Top plate of a belt-driven carriage, 200 a year. It moves 133 kg at 30 m/s² and carries 7,860 N, so keep it light. Datum: carriage middle, belt centreline, beam top; (x, y), heights up.

- Two guide blocks, 48 wide, tops at 38.5, centred at (±115, 75), M6 threads 8 deep on 50 × 35. With end caps, oil tanks and grease nipples they span x = -182.3 to -49.7 and 47.7 to 169.8; the caps reach height 34.5.
- Two side plates, tops at 33, outer faces at y = -155, each 105 long and centred at x = ±132.5. M8 threads at y = -142, at the centre and ±40; 6 mm pins at ±20. They must settle sideways.
- Belt clamp, 84 wide, top at 38: M6 threads at x = -95 ±25, ±55, ±82.5, y = ±34.5; 5 mm pins at x = -95 ±40, same y.
- A fixed cover, 82 wide and 37 high, passes beneath.
- Load: M8 at x = ±115, ±140, ±165, y = 0, ±68.5, and at (±25, ±68.5); 8 mm pins at (±75, 0); a key 10 wide and 50 long at (0, 0), along x.
- Switch flag: two M5 at x = ±15, height 45, in the edge at y = 105.
- Buffers at heights 23 to 48: y = ±45 at the -x end, ±60 at the +x end.

Mass counts at 30 m/s², so the plate is 6061-T6, milled on both sides. It is 370 × 260 mm and 25 mm thick over the load faces. A notch of 160 × 50 mm between the side plates removes about 0.5 kg.

The underside sits at height 33, on the side plates. Seats 5.5 mm deep take the guide blocks, each with a shoulder to push the blocks against. A channel 86 mm wide and 5 mm deep meets the belt clamp and clears the fixed cover by 1 mm. At one end the block seat stops 8 mm short, so the buffer there has metal to strike.

The side plates' pins enter slots that run across the travel. They fix the plates lengthwise and let them settle sideways on their blocks.

On top, three raised strips carry the load, so only they need to be flat. The block screws are sunk deep to leave a 9.5 mm grip, which suits a short M6 × 16.

The part in FreeCAD (millimetres):

```python
"""Carriage plate. The underside is z = 0, the belt's middle y = 0."""

import FreeCAD as App
import Part
from FreeCAD import Vector

TAP_DRILL = {4: 3.3, 5: 4.2, 6: 5, 8: 6.8}
CLEARANCE = {4: 4.5, 5: 5.5, 6: 6.6, 8: 9}
COUNTERBORE = {5: (9.5, 5.5), 6: (11, 6.5), 8: (14.5, 8.5)}  # diameter, depth
TAP_ROOM = 3  # drilled beyond a blind thread
REAM_ROOM = 1  # drilled beyond a reamed seat
REAM_STOCK = 0.2
DOWEL_D = 6
DOWEL_SOCKET = 9
DOWEL_FIT = 0.02
DOWEL_SLOT_L = 8
BEAM_H = 100
GRID = 50
OUTER_SLOT_Y = 1.5 * GRID
RAIL_SEAT = 1.5
BLOCK_W = 48
BLOCK_H = 40
BLOCK_HOLES = [(x, y) for x in (-25, 25) for y in (-17.5, 17.5)]
BLOCK_TOP = BLOCK_H - RAIL_SEAT  # over the beam's face
PLATE_L, PLATE_FAR, PLATE_NEAR, PLATE_T, PLATE_Z, PLATE_CHAMFER = 370, 105, -155, 24, 133, 1
NOTCH_L, NOTCH_W, NOTCH_R = 160, 50, 5.5
LAND_W, LAND_H, LAND_PITCH = 38, 1, 76
LOAD_FACE = PLATE_T + LAND_H
LOAD_ROW, LOAD_ENDS, LOAD_MIDDLE = 68.5, (115, 140, 165), 25
LOAD_HOLES_17 = [(s * x, LOAD_ROW) for s in (-1, 1) for x in LOAD_ENDS] + [(-x, 0) for x in LOAD_ENDS]
LOAD_HOLES_20 = [(x, 0) for x in LOAD_ENDS]
LOAD_HOLES_25 = [(s * x, -LOAD_ROW) for s in (-1, 1) for x in (*LOAD_ENDS, LOAD_MIDDLE)] + [(s * LOAD_MIDDLE, LOAD_ROW) for s in (-1, 1)]
LOAD_THREAD = 17
LOCATOR_D, LOCATOR_DEPTH, LOCATOR_X = 8, 15, 75  # 8 H7
LOAD_KEY_L, LOAD_KEY_W, LOAD_KEY_DEPTH = 50, 10, 5
CHANNEL_W, CHANNEL_H = 86, 5
TOP_BLOCK_X = 115
SEAT_X, SEAT_W, SEAT_R = 40, 49, 8.5
SEAT_EDGE, SEAT_H = OUTER_SLOT_Y + BLOCK_W / 2, BEAM_H + BLOCK_TOP - PLATE_Z
STRIKER_T = 8  # closes the seat at the +x end, where a buffer meets it
SEATS = [(-PLATE_L / 2 - SEAT_R - 1, -SEAT_X), (SEAT_X, PLATE_L / 2 - STRIKER_T)]
TOP_BLOCK_HOLES = [(s * TOP_BLOCK_X + x, OUTER_SLOT_Y + y) for s in (-1, 1) for x, y in BLOCK_HOLES]
BLOCK_GRIP = 9.5
FLAG_X, FLAG_Z, FLAG_THREAD = 15, 12, 12  # for a switch flag
SIDE_L = (PLATE_L - NOTCH_L) / 2
SIDE_X = (PLATE_L - SIDE_L) / 2
SIDE_SCREWS = (-40, 0, 40)
SIDE_SCREW_IN = 13
SIDE_DOWELS = (-20, 20)
SIDE_SLOT_W = DOWEL_D + 0.2  # their sockets are slots across the beam, so each side plate settles on its block
SIDE_HOLES = [(s * SIDE_X + x, PLATE_NEAR + SIDE_SCREW_IN) for s in (-1, 1) for x in SIDE_SCREWS]
SIDE_DOWEL_HOLES = [(s * SIDE_X + x, PLATE_NEAR + SIDE_SCREW_IN) for s in (-1, 1) for x in SIDE_DOWELS]
CLAMP_X = -95
CLAMP_ROW = 34.5
CLAMP_SCREWS = [(side * x, row * CLAMP_ROW) for side in (-1, 1) for x in (25, 55, 82.5) for row in (-1, 1)]
CLAMP_PINS = [(x, row * CLAMP_ROW) for x in (-40, 40) for row in (-1, 1)]
CLAMP_PIN_D = 5
CLAMP_PIN_FREE = CLAMP_PIN_D + DOWEL_FIT
CLAMP_PIN_MOUTH = 7  # lead-in under the carriage plate
DOWNWARD = Vector(0, 0, -1)


def stepped_hole(d, depth, pilot_d, pilot_depth):
    hole = Part.makeCylinder(d / 2, depth, Vector(0, 0, 0), DOWNWARD)
    pilot = Part.makeCylinder(pilot_d / 2, pilot_depth, Vector(0, 0, 0), DOWNWARD)
    return hole.fuse(pilot).removeSplitter()


def tapped_hole(d, depth, drilled=None):
    return stepped_hole(d, depth, TAP_DRILL[d], drilled or depth + TAP_ROOM)


def ream_drill(d):
    return round(d - REAM_STOCK, 1)


def reamed_hole(d, depth):
    return stepped_hole(d, depth, ream_drill(d), depth + REAM_ROOM)


def screw_hole(d, through, sunk=None):
    return stepped_hole(COUNTERBORE[d][0], sunk or COUNTERBORE[d][1], CLEARANCE[d], through)


def rounded_box(length, width, height, radius, corner):
    box = Part.makeBox(length, width, height, corner)
    return box.makeFillet(radius, [e for e in box.Edges if e.BoundBox.ZLength > height / 2])


def slot(length, width, height):
    r = width / 2
    c = length / 2 - r
    outline = Part.Wire([
        Part.LineSegment(Vector(-c, -r, 0), Vector(c, -r, 0)).toShape(),
        Part.Arc(Vector(c, -r, 0), Vector(c + r, 0, 0), Vector(c, r, 0)).toShape(),
        Part.LineSegment(Vector(c, r, 0), Vector(-c, r, 0)).toShape(),
        Part.Arc(Vector(-c, r, 0), Vector(-c - r, 0, 0), Vector(-c, -r, 0)).toShape(),
    ])
    return Part.Face(outline).extrude(Vector(0, 0, height))


profile = [
    (PLATE_NEAR, 0),
    (PLATE_FAR, 0),
    (PLATE_FAR, PLATE_T - PLATE_CHAMFER),
    (PLATE_FAR - PLATE_CHAMFER, PLATE_T),
]
for y in (LAND_PITCH, 0, -LAND_PITCH):  # three lands carry the load
    profile += [
        (y + LAND_W / 2 + LAND_H, PLATE_T),
        (y + LAND_W / 2, LOAD_FACE),
        (y - LAND_W / 2, LOAD_FACE),
        (y - LAND_W / 2 - LAND_H, PLATE_T),
    ]
profile += [
    (PLATE_NEAR + PLATE_CHAMFER, PLATE_T),
    (PLATE_NEAR, PLATE_T - PLATE_CHAMFER),
    (PLATE_NEAR, 0),
]
outline = Part.makePolygon([Vector(-PLATE_L / 2, y, z) for y, z in profile])
plate = Part.Face(outline).extrude(Vector(PLATE_L, 0, 0))

plate = plate.cut(rounded_box(NOTCH_L, 2 * NOTCH_W, LOAD_FACE, NOTCH_R, Vector(-NOTCH_L / 2, PLATE_NEAR - NOTCH_W, 0)))
# meets the belt clamp and passes over the fixed cover
plate = plate.cut(Part.makeBox(PLATE_L, CHANNEL_W, CHANNEL_H, Vector(-PLATE_L / 2, -CHANNEL_W / 2, 0)))
for start, end in SEATS:  # block seats
    plate = plate.cut(rounded_box(end - start, SEAT_W, SEAT_H, SEAT_R, Vector(start, SEAT_EDGE - SEAT_W, 0)))
# for a DIN 6885 key
plate = plate.cut(slot(LOAD_KEY_L, LOAD_KEY_W, LOAD_KEY_DEPTH).translated(Vector(0, 0, LOAD_FACE - LOAD_KEY_DEPTH)))

holes = []
for x, y in LOAD_HOLES_20 + LOAD_HOLES_25:
    holes.append(Part.makeCylinder(8 / 2, LOAD_FACE, Vector(x, y, 0)))
for x, y in LOAD_HOLES_17:
    holes.append(tapped_hole(8, LOAD_THREAD, LOAD_FACE).translated(Vector(x, y, LOAD_FACE)))
for x in (-LOCATOR_X, LOCATOR_X):
    holes.append(reamed_hole(LOCATOR_D, LOCATOR_DEPTH).translated(Vector(x, 0, LOAD_FACE)))
for x, y in TOP_BLOCK_HOLES:
    holes.append(screw_hole(6, LOAD_FACE, LOAD_FACE - SEAT_H - BLOCK_GRIP).translated(Vector(x, y, LOAD_FACE)))
for x, y in SIDE_HOLES:
    holes.append(screw_hole(8, PLATE_T).translated(Vector(x, y, PLATE_T)))
for x, y in CLAMP_SCREWS:
    holes.append(screw_hole(6, PLATE_T).translated(Vector(CLAMP_X + x, y, PLATE_T)))
for x, y in CLAMP_PINS:
    mouth = Vector(CLAMP_X + x, y, CHANNEL_H)
    pin_hole = Part.makeCylinder(CLAMP_PIN_FREE / 2, PLATE_T - CHANNEL_H, mouth)
    lead_in = Part.makeCone(CLAMP_PIN_MOUTH / 2, CLAMP_PIN_FREE / 2, (CLAMP_PIN_MOUTH - CLAMP_PIN_FREE) / 2, mouth)
    holes.append(pin_hole.fuse(lead_in).removeSplitter())
for x, y in SIDE_DOWEL_HOLES:  # for the side plates' dowels
    socket = slot(DOWEL_SLOT_L, SIDE_SLOT_W, DOWEL_SOCKET)
    socket.Placement = App.Placement(Vector(x, y, 0), App.Rotation(Vector(0, 0, 1), 90))
    holes.append(socket)
for x in (-FLAG_X, FLAG_X):
    flag_hole = tapped_hole(5, FLAG_THREAD)
    flag_hole.Placement = App.Placement(Vector(x, PLATE_FAR, FLAG_Z), App.Rotation(Vector(1, 0, 0), -90))
    holes.append(flag_hole)

result = plate.cut(holes).removeSplitter()
Part.show(result)
```
